Each handle of a pair of poultry shears is a sandwich: a 5 mm plastic scale, 4 mm of steel and another 5 mm scale. Three two-part rivets hold it together. This part is the hollow one, entering from below. Heights are from the handle's bottom face.

- Holes: 4 mm at the narrowest, through all three layers.
- Seat in the bottom scale: 5.7 mm across, 1.2 mm deep; the head must end flush.
- Mating pin, pressed in from above: 2.52 mm shank with a rolled knurl about 0.1 mm over that size, reaching down to 6 mm; underside of its head at 12.8 mm.
- Load: at worst 300 N across the rivet, if it alone takes the hand's whole squeeze.
- It must also keep the scales from shifting.
- Wet, up to 75 °C, in sight and in contact with food.
- Six per pair, 360,000 a year.

At 360,000 a year this is a cold-headed part. 304 stainless forms well and does not rust in the wash.

The outside is 3.95 mm, so it nearly fills the 4 mm holes and locates the scales itself. The head is 5.5 mm across and 1.2 mm high, to lie flush in its seat. The 0.2 mm radius under it is 4.35 mm across at the root; on the sharp edge of a plain 4 mm hole it would leave the head about 0.1 mm proud. The bottom scale's designer is therefore asked for a 0.2 mm chamfer on the holes at the floor of the seat. It opens them to 4.4 mm there, room for the radius even with the sleeve against the side of its hole, and with it the head lies flush. The holes are still drawn plain, so as drawn the head does not end flush; they must get the chamfer before the sleeve is made.

The sleeve is 11.5 mm long. That leaves 1.3 mm under the pin's head, so the two heads clamp the scales before the parts can touch end to end. The bore is 2.5 mm, which gives the pin's plain shank 0.02 mm of interference and its knurl about 0.12 mm; the knurl bites into the bore and does the holding. It is 6.5 mm deep, down to a height of 5 mm, and the pin ends 1 mm above its floor. That depth is 2.6 diameters, short enough to extrude backward.

The wall is 0.72 mm thick. The 300 N load shears it at only 300 / 7.35 = 41 MPa. The rim is rounded to lead the pin in.

The model, in CadQuery:

```python
"""Rivet sleeve."""

import cadquery as cq

RIVET_HEAD_D = 5.5
RIVET_HEAD_H = 1.2
SLEEVE_D, SLEEVE_L, SLEEVE_BORE, SLEEVE_DEPTH = 3.95, 11.5, 2.5, 6.5

result = (
    cq.Workplane("XY")
    .circle(RIVET_HEAD_D / 2)
    .extrude(RIVET_HEAD_H)
    .faces(">Z")
    .workplane()
    .circle(SLEEVE_D / 2)
    .extrude(SLEEVE_L - RIVET_HEAD_H)
    .faces(">Z")
    .workplane()
    .hole(SLEEVE_BORE, SLEEVE_DEPTH)
    .edges("%CIRCLE and (not <Z)")
    .fillet(0.2)
    .faces("<Z")
    .edges()
    .fillet(0.3)
)
```
